A steel worm drives this toothed ring at 30:1 to turn a bed actuator's screw, at up to 68 rpm and 6.9 N m, greased, in short runs of about 7% duty. The worm is right-handed with one start, normal module 1.25, 20° pressure angle, 8 mm pitch diameter, 10 mm outside, 5.5 mm at the root and a 9° lead angle; its thread is 1.57 mm thick at the pitch line, and its axis crosses square in the hub's mid-plane, 23 mm from the wheel's. The ring sits on a sintered hub. From the hub's mid-plane, a core 29.4 mm across with 12 edge notches spans ±3.5 mm; behind it the hub is 24 mm across to −7 mm, in front 19 mm across to +7 mm. A brake spring with a 24 mm bore ends at −7 mm and mustn't creep onto the hub. Yearly need: 50,000.

The tooth load is 6.9 N m / 19 mm, about 360 N, in short runs. Acetal suits that and runs quietly on steel. The blank is moulded over the hub, whose notches carry the torque, and the teeth are then hobbed, which avoids a mould that has to unscrew from slanted teeth.

There are 30 teeth over a 12 mm width. Plastic is the weaker partner, so its teeth are 2.17 mm thick at the pitch circle. The space between them is 1.81 mm, which leaves 0.24 mm of backlash round the worm's thread. The teeth are short, with a 40 mm outside diameter, and clear the worm's root. Under them, 2.8 mm of plastic covers the core.

A low rim behind the wheel surrounds the hub's 24 mm part and stops the brake spring from creeping onto it.

The model, in FreeCAD:

```python
"""Worm wheel."""

import FreeCAD as App
import Part
from FreeCAD import Vector
from math import acos, asin, atan, cos, degrees, pi, radians, sin, tan

DRAFT = 0.6
MODULE, TEETH, PRESSURE, SHIFT, THICKEN = 1.25, 30, 20, 0.1, 0.09
WORM_PITCH_D = 8
WHEEL_D = 40
WHEEL_W = 12
HELIX = degrees(asin(MODULE / WORM_PITCH_D))
WORM_LEAD = pi * MODULE / cos(radians(HELIX))
WHEEL_PITCH_D = TEETH * WORM_LEAD / pi
HUB_D, HUB_L, CORE_D, CORE_W, CORE_NOTCHES, NOTCH_D = 19, 14, 29.4, 7, 12, 2
DRUM_D = 24

ORIGIN = Vector(0, 0, 0)
Z_AXIS = Vector(0, 0, 1)


def slope(length, angle=DRAFT):
    return length * tan(radians(angle))


def turned(points):
    """A solid of revolution about z from (diameter, z) corners."""
    corners = [Vector(0, -d / 2, z) for d, z in points]
    profile = Part.Face(Part.makePolygon(corners + corners[:1]))
    return profile.revolve(ORIGIN, Z_AXIS, 360)


def hub_core():
    core = Part.makeCylinder(CORE_D / 2, CORE_W, Vector(0, 0, -CORE_W / 2))
    notch = Part.makeCylinder(NOTCH_D / 2, 2 * CORE_W, Vector(CORE_D / 2, 0, -CORE_W))
    notches = [notch.rotated(ORIGIN, Z_AXIS, k * 360 / CORE_NOTCHES) for k in range(CORE_NOTCHES)]
    return core.cut(notches).rotated(ORIGIN, Z_AXIS, 15)


def make_wheel_hub():
    """The oil-filled steel core of the wheel, which also carries the thrust; its rear face is the brake's."""
    rear = Vector(0, 0, -HUB_L / 2)
    drum = Part.makeCylinder(DRUM_D / 2, HUB_L / 2, rear)
    return Part.makeCylinder(HUB_D / 2, HUB_L, rear).multiFuse([drum, hub_core()])


def wheel_moulding():
    face_d = WHEEL_D - 2 * slope(WHEEL_W / 2)
    wheel = turned([
        (0, -WHEEL_W / 2),
        (face_d, -WHEEL_W / 2),
        (WHEEL_D, 0),
        (face_d, WHEEL_W / 2),
        (0, WHEEL_W / 2),
    ])
    # a rim that keeps the brake spring off the hub
    rim_z = 0.1 - HUB_L / 2
    rim_top = rim_z + (HUB_L - WHEEL_W) / 2
    rim = turned([(0, rim_z), (CORE_D - 1, rim_z), (CORE_D, rim_top), (0, rim_top)])
    return wheel.fuse(rim).cut(make_wheel_hub())


def spline(points):
    curve = Part.BSplineCurve()
    curve.interpolate(points)
    return curve.toShape()


def twisted(profile, start, length, twist):
    """A solid from a profile that turns about z by twist degrees as it rises."""
    spine = Part.Wire([Part.makeLine(start, start + Vector(0, 0, length))])
    guide = Part.makeHelix(360 / twist * length, length, 1).translated(start)
    pipe = Part.BRepOffsetAPI.MakePipeShell(spine)
    pipe.setAuxiliarySpine(guide, False, 0)
    pipe.add(profile)
    pipe.build()
    pipe.makeSolid()
    return pipe.shape()


def make_worm_wheel():
    """Its slanted teeth are hobbed, in place of a mould whose cavity turns"""
    pitch_r = WHEEL_PITCH_D / 2
    root_r = pitch_r - (1.25 - SHIFT) * MODULE
    lean = atan(tan(radians(PRESSURE)) / cos(radians(HELIX)))
    base_r = pitch_r * cos(lean)
    twist = degrees(slope(WHEEL_W + 2, HELIX) / pitch_r)

    def involute(angle):
        return tan(angle) - angle

    def half_gap(r):
        gap = WORM_LEAD / 2 - THICKEN - 2 * SHIFT * MODULE * tan(lean)
        return gap / WHEEL_PITCH_D + involute(acos(min(base_r / r, 1))) - involute(lean)

    start = Vector(0, 0, -WHEEL_W / 2 - 1)
    radii = [root_r + k * 0.45 * MODULE for k in range(6)]
    flank = [Vector(r * sin(half_gap(r)), -r * cos(half_gap(r)), start.z) for r in radii]
    other = [Vector(-p.x, p.y, p.z) for p in reversed(flank)]
    profile = Part.Wire([
        spline(flank),
        Part.makeLine(flank[-1], other[0]),
        spline(other),
        Part.makeLine(other[-1], flank[0]),
    ])
    cutter = twisted(profile, start, WHEEL_W + 2, twist)
    gaps = [cutter.rotated(ORIGIN, Z_AXIS, k * 360 / TEETH - twist / 2) for k in range(TEETH)]
    return wheel_moulding().cut(gaps)


result = make_worm_wheel()
Part.show(result)
```
